This is the hand of a toy that travels under a taut 2 mm string. In each cycle it comes down over the string, carries the toy, then lifts off and swings ahead.

Datum: the two M2 screws, 5 mm apart side by side, that hold it to the forearm's end.
- The forearm there leans 59° from upright. The hand continues that line.
- The string should lie about 10 mm beyond the screws.
- When it swings ahead, the hand's string seat rises 17 mm above the string (20 mm of stroke, less the 3 mm that the other, loaded hand gives under the toy's weight), and all of the hand must clear it.
- On its way it passes over the other hand, its twin on the opposite arm, and must clear that hand and its screws too.
- The string must slide into its seat by itself, and not out again under load.
- Load at worst: 3.8 N straight up from the string.
- One shape for left and right; spare holes are welcome.
- 100,000 a year.

The string needs a corner to settle in, so the hook is an angle piece: a strip 30 mm long and 10 mm wide, bent by 82° at 12.5 mm, which is 10 mm past the screws. With the forearm's lean of 59°, the finger then points down at 39° from upright. It reaches 17.5 × cos 39° = 14 mm below the corner, so it clears the string with about 3 mm in hand at the 17 mm lift. Standing open like this, it also passes over the other hand's screws: the two hands pass 4.9 mm apart with all side play taken up, and about 3 mm apart on a bounce of 1.5 g.

The finger tapers to a round tip of 2.4 mm radius.

The load is small here: 3.8 N × 8.6 mm at the screw holes gives 61 MPa in 0.76 mm strip. That allows soft DC01, and the bend needs it, because its 0.65 mm radius is less than the thickness and it runs through a hole.

The outline is symmetrical, so one stamped and zinc-plated shape serves both hands.

The part in build123d (millimetres):

```python
"""Hook. X = 0 is the strip's end, 2.5 mm before the two screws. It lies upside down: Z = 0 is the face away from the string, and the finger folds toward +Z."""

import math
from build123d import *

LEFT, RIGHT = SIDES = (-1, 1)
pitch = 5
hole_d = 2.2  # runs on a 2 mm rod, and clears an M2 screw
corner_r = 1
strip_w = 10
strip_t, strip_r = 0.76, 0.65  # as thick as the forearm, whose own bend bears 4.4 N at the hook without a set; then the bend's inside radius
hook_l, hook_taper, hook_tip_r = 30, 24.5, 2.4
hook_bends = [(12.5, 82, strip_r)]  # the finger stands open, to pass over the other hand's screws


def tan(angle):
    return math.tan(math.radians(angle))


def k_factor(radius, t):
    return 0.38 if radius <= t else 0.43 if radius <= 3 * t else 0.5


def allowance(angle, radius, t):
    return math.radians(abs(angle)) * (radius + k_factor(radius, t) * t)


def along(bends, t, x):
    """The place on a bent piece's underside that lies x along its blank."""
    place, done = Location(), 0
    for middle, angle, radius in bends:
        arc = allowance(angle, radius, t)
        start = middle - arc / 2
        if x > start:
            pivot = t + radius if angle > 0 else -radius
            place *= Pos(start - done, 0, pivot) * Rot(Y=-angle * min((x - start) / arc, 1)) * Pos(Z=-pivot)
            done = min(x, start + arc)
    return place * Pos(X=x - done)


def both_sides(edge):
    return [(x, -y, r) for x, y, r in edge if y] + edge[::-1]


def blank(corners, holes):
    """The flat blank from its corners (x, y, radius) and its holes (x, y, d)."""
    with BuildSketch(mode=Mode.PRIVATE) as flat:
        Polygon([(x, y) for x, y, _ in corners], align=None)
        for x, y, r in corners:
            if r:
                fillet(flat.vertices().sort_by_distance((x, y, 0))[0], r)
        for x, y, d in holes:
            with Locations((x, y)):
                Circle(d / 2, mode=Mode.SUBTRACT)
    return flat.sketch.face()


def fold(flat, bends, t):
    """Sketched bends: each flat stretch of the blank is extruded, and its end is revolved into the next."""
    solids, start = [], 0
    for middle, angle, radius in [*bends, (flat.bounding_box().max.X, 0, 0)]:
        arc = allowance(angle, radius, t)
        end = middle - arc / 2
        stretch = flat.intersect(Solid.make_box(end - start, 4 * strip_w, 2, Plane((start, -2 * strip_w, -1)))).faces()[0]
        leg, place = Solid.extrude(stretch, (0, 0, t)), along(bends, t, start) * Pos(X=-start)
        solids.append(place * leg)
        if angle:
            axis = Axis((end, 0, t + radius if angle > 0 else -radius), (0, -angle, 0))
            solids += [place * Solid.revolve(face, abs(angle), axis) for face in leg.faces().filter_by(Plane.YZ).group_by(Axis.X)[-1]]
        start = end + arc
    return solids


def pair(x, d=hole_d):
    return [(x, side * pitch / 2, d) for side in SIDES]


def pointed(width, shoulder, length, tip_r):
    """The last two corners of an edge that tapers from its shoulder to a round tip."""
    run, half = length - tip_r - shoulder, width / 2
    slope = math.degrees(math.atan2(half, run) - math.asin(tip_r / math.hypot(half, run)))
    return [(shoulder, half, corner_r), (shoulder + half / tan(slope), 0, tip_r)]


hook_edge = both_sides([(0, strip_w / 2, corner_r), *pointed(strip_w, hook_taper, hook_l, hook_tip_r)])
hook_holes = [*pair(0.5 * pitch), *pair(4.5 * pitch), *[(k * pitch, 0, hole_d) for k in (1.5, 2.5, 3.5, 5.5)]]

with BuildPart() as hook:
    add(fold(blank(hook_edge, hook_holes), hook_bends, strip_t))

result = hook.part
```
